A thin plastic hood covers the spare length of hose on a robot's forearm. Its front end is open and would sag and rattle. Two posts shall hold the hood's roof at its height above the metal deck.

- Deck to the underside of the roof: 114.8 mm.
- The deck has a 9 mm hole under each post, reached from below.
- The roof has a 13 mm hole above it, lined with a 12 mm metal sleeve for an M8 screw, so that the plastic isn't crushed.
- Beside one post runs a hose clamp, whose flank passes 12 mm from the post's axis.
- A fitter may lean on the hood: 300 N sideways at the top.
- The hood comes off for service while the posts stay.
- Oil mist, constant shaking. 600 posts a year.

A post that is only a distance between two screws needs no more than a bar. I saw it from 20 mm round 6061-T6 to 114.8 mm and tap both ends M8, 18 mm deep, in a jig. Separate threads let the hood come off while the lower screw holds the post.

The diameter is bounded from both sides. Under the roof's 13 mm hole, a 20 mm end leaves a ring 3.5 mm wide for the plastic to rest on, and the sleeve stands on metal. Beside the clamp, 2 mm stay free; a 25 mm bar would touch it.

Leaning on the hood gives 300 N x 115 mm = 34.5 N m at the foot. Round the thread the bar bends to 45 MPa. The foot tips about its edge, 10 mm from the screw, which pulls 3.5 kN; an M8 is tightened well above that.

Black powder coat matches the deck, with the threads masked.

CAD program (FreeCAD, mm):

```python
"""Hood post."""

import FreeCAD as App
import Part
from FreeCAD import Vector

WAYS = {"+z": Vector(0, 0, 1), "-z": Vector(0, 0, -1)}

PITCH = {3: 0.5, 4: 0.7, 5: 0.8, 6: 1, 8: 1.25, 10: 1.5, 12: 1.75, 16: 2, 20: 2.5, 24: 3}
HOOD_HIGH = 119
HOOD_WALL = 4.2


def tapped(at, way, size, depth):
    """Threads to that depth, in holes drilled three pitches deeper."""
    r = round(size - PITCH[size] + 0.04, 1) / 2
    deep = depth + 3 * PITCH[size]
    inward = WAYS[way] * -1
    thread = Part.makeCylinder(size / 2, depth, at, inward)
    drill = Part.makeCylinder(r, deep - depth, at + inward * depth, inward)
    tip = Part.makeCone(r, 0, 0.36 * r, at + inward * deep, inward)
    return thread.multiFuse([drill, tip])


part = Part.makeCylinder(20 / 2, HOOD_HIGH - HOOD_WALL)
part = part.cut(tapped(Vector(0, 0, 0), "-z", 8, 18))
part = part.cut(tapped(Vector(0, 0, HOOD_HIGH - HOOD_WALL), "+z", 8, 18))

result = part.removeSplitter()
Part.show(result)
```
